- Needed: 50,000 a year, one for each servo.
- Purpose: seals a flat lead where it leaves the case, and protects it from the edge when it is bent or tugged.
- Lead: three cores side by side, 4.2 × 1.4 mm, drawn through before the case is closed.
- Opening: a notch 6.2 mm wide and 3.2 mm high in a plastic wall 1.1 mm thick. A metal sleeve closes its upper side during assembly.
- Datum: the wall's outer face. A circuit board begins 2.45 mm inside it.
- The part must stay in place in both directions without glue.
- Surroundings: indoor dust, gear grease nearby, a warm case.

It has to give way and still hold, with grease nearby, so I mould it in nitrile rubber.

The neck is 6.2 mm wide like the notch, but 3.6 mm high. When the sleeve closes the notch to 3.2 mm, the 2.2 mm of rubber above and below the lead is squeezed by 0.4 mm, about a fifth. This presses it on the lead and closes the gap.

Lips of 0.6 mm at the left and right hold it on both faces of the wall. The neck between them is 1.2 mm long, 0.1 mm more than the wall, so it slides in easily. There are no lips above and below, where the floor and the sleeve are. The inner flange is 1 mm thick and ends 2.2 mm inside, clear of the board. Outside, a nose 2.5 mm long, tapered by 5°, keeps the lead from bending over the edge. The hole is 4.2 × 1.4 mm, the size of the lead.

The part in build123d (millimetres):

```python
"""Grommet. Along +z from the outer face of the case."""

from build123d import *

SLEEVE_WALL = 1.2
CORE_D = 1.4
GROMMET_NECK, GROMMET_LIP, GROMMET_FLANGE, GROMMET_NOSE = (6.2, 3.2), 0.6, 1.0, 2.5
GROMMET_SQUEEZE = 0.4  # a fifth of the rubber above and below the ribbon
HANGING = (Align.CENTER, Align.CENTER, Align.MAX)


def level(z):
    return Plane.XY.offset(z)


wide, high = GROMMET_NECK
with BuildPart() as grommet:
    with BuildSketch():
        RectangleRounded(wide + 2 * GROMMET_LIP, high, 0.8)
    extrude(amount=GROMMET_NOSE, taper=5)
    Box(wide, high + GROMMET_SQUEEZE, SLEEVE_WALL, align=HANGING)
    with BuildSketch(level(-SLEEVE_WALL)):
        RectangleRounded(wide + 2 * GROMMET_LIP, high, 0.8)
    extrude(amount=-GROMMET_FLANGE)
    with BuildSketch():
        RectangleRounded(3 * CORE_D, CORE_D, 0.5)
    extrude(amount=GROMMET_NOSE, both=True, mode=Mode.SUBTRACT)

result = grommet.part
```
